Vessels of 64 mm stand on the floor of a round sample rack. This part is the upper level that keeps them upright and in place under a dipping stirrer.
- Twelve places lie evenly on a 166 mm radius, and each vessel must lift out freely with under 1 mm of play to each side.
- Three posts, 18 mm across, carry the part on a 105 mm radius at 90°, 210° and 330°, counted from one of the places. Each has an M4 thread for a countersunk screw from above.
- The tray below is 416 mm across; don't overhang it.
- A carrying handle, 71 mm across, rises through the middle and needs room for a gloved hand.
- The floor carries the vessels' weight; this part takes only sideways pushes.
- Acid and water splashes, daily wiping.
- 600 a year.

A flat plate does the whole job, so it is routed from 5 mm PVC sheet in one clamping, with no mould to pay for at 600 a year. PVC stands the splashes and wipes clean.

The places are 65 mm holes, which give a 64 mm vessel half a millimetre to each side. On the 166 mm radius they leave webs of 21 mm between them. The plate's 208 mm radius matches the tray and leaves a rim of 9.5 mm outside the holes.

The middle opening is 138 mm across, so fingers have 33.5 mm round the handle. Between it and the holes the plate stays solid, and the three posts are screwed there. Their M4 holes are countersunk, so nothing stands up where vessels are set down or a cloth passes.

The part in CadQuery (millimetres):

```python
"""Spare top."""

import math
import cadquery as cq

CLEAR = {3: 3.4, 4: 4.5, 5: 5.5, 6: 6.6, 8: 9}
SINK = {3: 6.8, 4: 9}


def polar(radius, *angles):
    return [(radius * math.cos(math.radians(a)), radius * math.sin(math.radians(a))) for a in angles]


RACK_T = 5
SPARE_R = 208
SPARE_OPENING = 69
SPARE_ROW, SPARE_PLACE_D = 166, 65
SPARE_PLACES, SPARE_POSTS = polar(SPARE_ROW, *range(0, 360, 30)), polar(105, 90, 210, 330)

plate = (
    cq.Workplane("XY")
    .circle(SPARE_R)
    .circle(SPARE_OPENING)
    .pushPoints(SPARE_PLACES)
    .circle(SPARE_PLACE_D / 2)
    .extrude(RACK_T)
    .faces(">Z")
    .workplane(origin=(0, 0, RACK_T))
    .pushPoints(SPARE_POSTS)
    .cskHole(CLEAR[4], SINK[4], 90)
)

result = plate
```
